Design the outer cover of a pool cleaning robot; 20,000 a year. Measure from the floor under the machine's middle: x across, y along travel, z up. On each side it is clamped between a handle outside and four bosses inside, with 4.2 mm screws at y ±46, z 220 and y ±88, z 179. The boss faces stand at x ±150 and ±152 and lean inward by 3.3 degrees. A handle may pull up with 150 N, 38 mm outside the wall.

A vertical outlet duct passes through the top, with screw bosses reaching 52 mm from the centre; a trim piece covers the gap. A cable gland, M20 x 1.5, sits at x -127, z 256 and points outward, 20 degrees above level. Foam blocks underneath reach y ±165 at z 115 and ±60 at z 250. Tracks run below the sides, up to z 112 near the middle. It lives in sun and chlorinated water, and must flood and drain freely.

Sun and chlorine point to ASA, and a large one-piece cover at this volume to injection moulding. The wall is 3.5 mm, but 2 mm in the two sunken V fields, front and rear. The side walls keep the bosses' lean of 3.3 degrees, which is also the draft; only the screw holes and a shallow label seat there need a slide. The oval badge seat in the front is 0.2 mm deep. A level upper edge would catch in the mould by that much, so this edge slopes over 2 mm of height, above the oval; as the front leans back there, the slope keeps at least 5 degrees of draft.

The eight 4.6 mm holes let the handle screws run straight into the bosses, so the wall is only squeezed between them. The top opening is 108 mm, which clears the duct's bosses by 2 mm all round. The rim follows the tracks: 123 mm high in the middle, 86 mm at the ends.

A 4.5 mm pad gives the gland three turns of thread, tapped after moulding. Two raised bands along the top would trap air as the machine sinks, so each has a 2.5 mm hole drilled in its crest. Six 4 mm holes and four pairs of stacked scoops, open under their lips, let more air and water through.

CAD program (build123d, mm):

```python
"""Shell. The front is at -y, and right is +x."""

import math
from functools import cache
from build123d import *

BIG_WALL = 3.5
CLEAR = {2.9: 3.2, 3.5: 3.8, 4.2: 4.6}
SHUT_OFF = 4  # degrees off the pull, where a mould's cavity shuts on its core
FAN_Z, SIDE_X, SIDE_LEAN = 60, 162.5, 3.3
PANEL_ARCH, FOOT_ARCH, CHEEK_ARCH, SIDE_ARCH = (181, 207, 2.28), (149.5, 186, 2.85), (148, 184, 2.65), (143, 176, 2.45)
BAND_X = (74, 81)
SHELL_ROWS = (  # angle, band's rise, panel's edge, flank's drop, flank's edge, foot of the step, cheek's edge
    (0, 0, 80, 4, 135, 142, 158.5), (10, 0, 81, 4, 135, 142, 157.5), (20, 0, 82.5, 4, 135, 142, 155), (30, 0, 84.5, 4, 135, 141.5, 151.5),
    (40, 0, 87, 4, 134.5, 141, 148), (50, 0, 90, 4, 133, 139.5, 144), (60, 1.2, 94, 3, 129.5, 138.5, 143.5), (70, 5.5, 97.5, 0, 125, 137, 145),
    (80, 8.3, 100, -2.3, 121.5, 134.5, 145.5), (90, 9, 101, -3, 120, 133.5, 145.5))
SHELL_RIM = ((0, 123), (18, 122), (44, 113), (89, 104), (150, 95), (170, 86), (200, 86))  # (y, z)
VEE, VEE_DEPTH = ((30, 21), (51, 41)), 1.5  # (angle, half width) at its foot and at the trim piece
AIR_HOLES, AIR_HOLE_Y, BLEED_X, BLEED_D = (-63.5, 0, 63.5), 133.5, 94, 2.5
VENT_X, VENT_TIP, VENT_STEPS = 113, (101, 233), ((125, 223.5, 16), (135.5, 212, 22))  # (y, z, width)
VENT_ROOMS = (((109, 227, 2), (122.5, 221.7, 5)), ((122, 221.5, 2.5), (125.6, 221.5, 2.5)), ((121, 216.3, 5.5), (133, 210.3, 8)), ((132.5, 210, 7.5), (136.2, 210, 7.5)))  # (y, z, half width)
BADGE_DEPTH, BADGE_SLOPE = 0.2, 2  # the height over which the seat's upper edge slopes
BADGE, BADGE_Z, LABEL = (37, 18), 124, ((-57, 116), (-63, 142), (-96, 138), (-128, 125), (-126, 112))
GUARD_AT, GUARD_TILT, GUARD_THREAD, GUARD_PAD = (-127, 0, 256), 20, 20, 4.5  # M20 x 1.5 cable gland
CAP_R = 53
HANDLE_SCREWS = ((46, 220), (88, 179))


def tan(degrees):
    return math.tan(math.radians(degrees))


def polar(radius, degrees):
    return radius * math.cos(math.radians(degrees)), radius * math.sin(math.radians(degrees))


def both(points):
    """Each (a, b) and its twin at -a."""
    return [(side * a, b) for a, b in points for side in (-1, 1)]


def mirrored(half):
    """The whole of an outline whose right half is given."""
    return [*half, *((-a, b) for a, b in half[::-1] if a)]


def outline(points, plane=Plane.XY):
    return Face(Wire.make_polygon([plane.from_local_coords(p) for p in points]))


def slab(points, plane, start, end):
    return Solid.extrude(outline(points, plane.offset(start)), plane.z_dir * (end - start))


def peg(d, start, end, at=(0, 0), plane=Plane.XY, draft=0.0):
    """A round peg or pin, d across at start, that narrows by its draft toward end."""
    base = Plane(plane.from_local_coords((*at, start)), plane.x_dir, plane.z_dir * math.copysign(1, end - start))
    length = abs(end - start)
    return Solid.make_cone(d / 2, d / 2 - length * tan(draft), length, base) if draft else Solid.make_cylinder(d / 2, length, base)


def inset(points, wall):
    """An anticlockwise polygon, moved inward by wall."""
    moved = []
    for before, corner, after in zip(points[-1:] + points[:-1], points, points[1:] + points[:1]):
        a, b = (Vector(corner) - Vector(before)).normalized(), (Vector(after) - Vector(corner)).normalized()
        shift = Vector(-a.Y - b.Y, a.X + b.X) * (wall / (1 + a.dot(b)))
        moved.append((corner[0] + shift.X, corner[1] + shift.Y))
    return moved


def blended(points, reach, wall, plane):
    """An anticlockwise polygon with its corners blended over reach, and moved inward by wall."""
    runs = []
    for before, corner, after, moved, span in zip(points[-1:] + points[:-1], points, points[1:] + points[:1], inset(points, wall), reach):
        a, b = Vector(corner) - Vector(before), Vector(after) - Vector(corner)
        cut_a, cut_b = min(span, 0.45 * a.length), min(span, 0.45 * b.length)
        a, b = a.normalized(), b.normalized()
        run = Vector(corner) - a * cut_a + Vector(-a.Y, a.X) * wall, Vector(moved), Vector(corner) + b * cut_b + Vector(-b.Y, b.X) * wall
        runs.append([plane.from_local_coords(p) for p in run])
    return Wire([edge for run, following in zip(runs, runs[1:] + runs[:1]) for edge in (Edge.make_bezier(*run), Edge.make_line(run[2], following[0]))])


def drafted(points, reach, plane, start, end, draft, wall=0.0):
    """A blended outline, carried from start to end along the plane's normal and narrowing by its draft."""
    return Solid.make_loft([blended(inset(points, abs(at - start) * tan(draft)), reach, wall, plane.offset(at)) for at in (start, end)], True)


def arch_radius(arch, angle):
    length, height, fullness = arch
    y, z = polar(1, angle)
    return (abs(y / length) ** fullness + abs(z / height) ** fullness) ** (-1 / fullness)


def side_x(z):
    """The outside of the shell's side wall at height z."""
    return SIDE_X - (z - FAN_Z) * tan(SIDE_LEAN)


def fan_plane(angle):
    y, z = polar(1, angle)
    return Plane((0, 0, FAN_Z), (1, 0, 0), Vector(1, 0, 0).cross(Vector(0, -y, z)))


@cache
def dome(wall=0.0):
    """The shell's body: sections fan from the front over the top to the rear."""
    sections = []
    for angle, rise, panel_x, drop, flank_x, foot_x, cheek_x in (*SHELL_ROWS, *((180 - r[0], *r[1:]) for r in SHELL_ROWS[-2::-1])):
        panel, side = arch_radius(PANEL_ARCH, angle), arch_radius(SIDE_ARCH, angle)
        half = [(side_x(FAN_Z + polar(5, angle)[1]), 5), (side_x(FAN_Z + polar(side, angle)[1]), side), (cheek_x, arch_radius(CHEEK_ARCH, angle)),
                (foot_x, arch_radius(FOOT_ARCH, angle)), (flank_x, panel - drop - 2), (panel_x + 6, panel - drop), (panel_x, panel + rise),
                (min(BAND_X[1], panel_x - 4), panel + rise), (min(BAND_X[0], panel_x - 11), panel)]
        reach = [5, 6, 6, 3, 8, 3, 4, 4, 2]
        sections.append(blended(mirrored(half), reach + reach[::-1], wall, fan_plane(angle)))
    return Solid.make_loft(sections)


@cache
def panel_body(rise, half_width=90):
    """The curve of the shell's middle panel, raised by rise, as a solid."""
    curve = Edge.make_spline([Vector(-half_width, *polar(arch_radius(PANEL_ARCH, a) + rise, a)) + Vector(0, 0, FAN_Z) for a in range(0, 181, 10)])
    return Solid.extrude(Face(Wire([curve, Edge.make_line(curve @ 1, curve @ 0)])), (2 * half_width, 0, 0))


def under_rim(lift=0.0):
    return slab(mirrored([(y, z + lift) for y, z in SHELL_RIM] + [(260, SHELL_RIM[-1][1] + lift), (260, 0)]), Plane.YZ, -260, 260)


def guard_plane():
    x, z = polar(1, GUARD_TILT)
    return Plane(GUARD_AT, (0, -1, 0), (-x, 0, z))


def vent(step):
    """One of the two stacked scoops, at the front right."""
    y, z, width = step
    y0, z0 = VENT_TIP if step == VENT_STEPS[0] else (VENT_STEPS[0][0] - 6, VENT_STEPS[0][1] - 3)
    narrow = 5 if step == VENT_STEPS[0] else VENT_STEPS[0][2] - 1
    sections = [[(VENT_X + side * (w / 2 + 0.06 * low), -(at + 0.04 * low), top - low) for side, low in ((-1, 0), (1, 0), (1, 22), (-1, 22))]
                for at, top, w in ((y0, z0, narrow), (y, z, width))]
    return Solid.make_loft([Wire.make_polygon(points) for points in sections], True)


def vent_slots():
    """The room in each scoop and the slot under its lip, which the core forms from below."""
    rooms, lean = [], tan(SHUT_OFF)
    for back, front in VENT_ROOMS:
        sections = [[(VENT_X + side * (half + low * lean), -y - way * low * lean, z - low) for side, low in ((-1, 0), (1, 0), (1, 28), (-1, 28))] for (y, z, half), way in ((back, -1), (front, 1))]
        rooms.append(Solid.make_loft([Wire.make_polygon(points) for points in sections], True))
    return fourfold([rooms[0].fuse(*rooms[1:])])


def fourfold(solids):
    solids = [*solids, *(s.mirror(Plane.YZ) for s in solids)]
    return [*solids, *(s.mirror(Plane.XZ) for s in solids)]


def handle_holes(side):
    return [peg(CLEAR[4.2], side * 148, side * 170, at, Plane.YZ) for at in both(HANDLE_SCREWS)]


def panel_y(z):
    """The front of the shell's middle panel at height z."""
    length, height, fullness = PANEL_ARCH
    return -length * (1 - ((z - FAN_Z) / height) ** fullness) ** (1 / fullness)


def badge_seat():
    """The shallow oval seat in the front; its upper edge slopes, so that the mould can open upward."""
    sections = []
    for angle in range(3, 178, 6):
        x, rise = BADGE[0] * polar(1, angle)[0], BADGE[1] * polar(1, angle)[1]
        low, top = BADGE_Z - rise, BADGE_Z + rise
        # the slope is drawn on a little, under the seat's floor and out of the panel
        foot, head = (panel_y(top + step) + BADGE_DEPTH * (1 - step / BADGE_SLOPE) for step in (-1, 4))
        sections.append(Wire.make_polygon([(x, -200, low), (x, foot, low), (x, foot, top - 1), (x, head, top + 4), (x, -200, top + 4)]))
    return Solid.make_loft(sections, True) - panel_body(-BADGE_DEPTH)


def label_seat(grow=0.0):
    return drafted(list(LABEL), [4, 4, 14, 4, 3], Plane.YZ, -157.6, -170, -3, -grow)


def vee_fields():
    """The sunken V with sloping edges below each end of the trim piece, front and rear."""
    (foot, narrow), (head, wide) = VEE
    rows = [(foot - 2, narrow - 2, -0.3), *((foot + (head - foot) * k / 6, narrow + (wide - narrow) * k / 6, 3) for k in range(7)), (head + 6, wide - 1, -0.3)]
    sections = []
    for angle, half, depth in rows:
        radius = arch_radius(PANEL_ARCH, angle)
        sections.append(Wire.make_polygon([fan_plane(angle).from_local_coords(p) for p in mirrored([(half - 1.5 * depth, radius - depth), (half + 3, radius + 2)])]))
    field = Solid.make_loft(sections, True) - panel_body(-VEE_DEPTH)
    return [field, field.mirror(Plane.XZ)]


def shell_windows():
    holes = [peg(4, 195, 230, (x, side * AIR_HOLE_Y)) for x in AIR_HOLES for side in (-1, 1)]
    return holes + [peg(2 * CAP_R + 2, 250, 290)]


@cache
def make_shell(drilled=True):
    with BuildPart() as shell:
        add(dome())
        add(vee_fields(), mode=Mode.SUBTRACT)
        add([badge_seat(), label_seat() - behind_side_wall(-0.6)], mode=Mode.SUBTRACT)
        add(fourfold([vent(step) for step in VENT_STEPS]) + [peg(29, 0, 0.1 - GUARD_PAD, plane=guard_plane(), draft=-10)])
        # the room inside, less the pad that takes the cable gland's thread
        pad = slab([(-19, 30), (-17, -10), (-10, -18), (10, -18), (17, -10), (19, 30)], guard_plane(), -GUARD_PAD, 16)
        add(dome(BIG_WALL) - pad, mode=Mode.SUBTRACT)
        add(under_rim(), mode=Mode.SUBTRACT)
        add([peg(33, 0, 30, plane=guard_plane(), draft=-3), peg(23, -GUARD_PAD, -9, plane=guard_plane(), draft=-25)], mode=Mode.SUBTRACT)
        add(shell_windows() + vent_slots() + handle_holes(-1) + handle_holes(1), mode=Mode.SUBTRACT)
        if drilled:
            add([peg(GUARD_THREAD, -10, 1, plane=guard_plane())] + [peg(BLEED_D, 265, 290, (side * BLEED_X, 0)) for side in (-1, 1)], mode=Mode.SUBTRACT)
    return shell.part


def behind_side_wall(gap=0.0):
    return slab(mirrored([(side_x(100) + gap, 100), (side_x(280) + gap, 280)]), Plane.XZ, -200, 200)


result = make_shell()
```
